At each corner of a robot platform, a bumper sill's leg butts against an upright cross wall. A brace must tie the leg to the wall so that the corner does not droop.

Datum: the line where the leg's top meets the wall. Measure forward along the leg, and up the wall.

- The leg is 130 wide. Its inner edge lines up with the edge of a window in the wall, which is open from 375 to 675 up. Beside the window only a strip of 12 mm plate remains, 83 wide; above it the wall is whole.
- The brace's middle plane stands 14 outboard of that edge. A skirt's foot begins 34 outboard of it.
- The leg and the wall are joined by a weld along the datum line.
- The deck is 750 up.
- Load: a fitter's 1.5 kN on the sill's corner, 450 forward, plus 0.4 kN of sill.
- 48 a year.

The moment is small: 1.9 kN × 0.45 m = 0.86 kN m. What matters is where the wall takes it. A short brace would pull on the narrow strip beside the window and bend it out of its plane. This one is 690 high, so it ends 15 mm above the window, on whole plate. Over that height the pull at the top is only 0.86 / 0.69 = 1.2 kN.

The foot is 200 long on the leg. From there the free edge slopes up to a top 30 wide, which removes plate that would carry nothing.

Eight millimetres of S355 is far more than the stress needs, but it welds easily to the thicker plates and stays flat. It also keeps 16 mm clear of the skirt's foot.

The inner corner is cut off by 12 mm to pass over the weld between leg and wall. The outline is laser cut, and the part needs no holes or bends.

The model, in CadQuery:

```python
"""Sill gusset."""

import cadquery as cq

SILL_GUSSET = (200, 690, 8)

foot, height, t = SILL_GUSSET

result = (
    cq.Workplane("XY")
    .polyline([(0, 0), (0, height), (-30, height), (-foot, 25), (-foot, 0)])
    .close()
    .extrude(t)
    # both ends of the sloping edge
    .edges("|Z and (not >X) and (not <Y)")
    .fillet(10)
    # the inner corner
    .edges("|Z and >X and <Y")
    .chamfer(12)
)
```
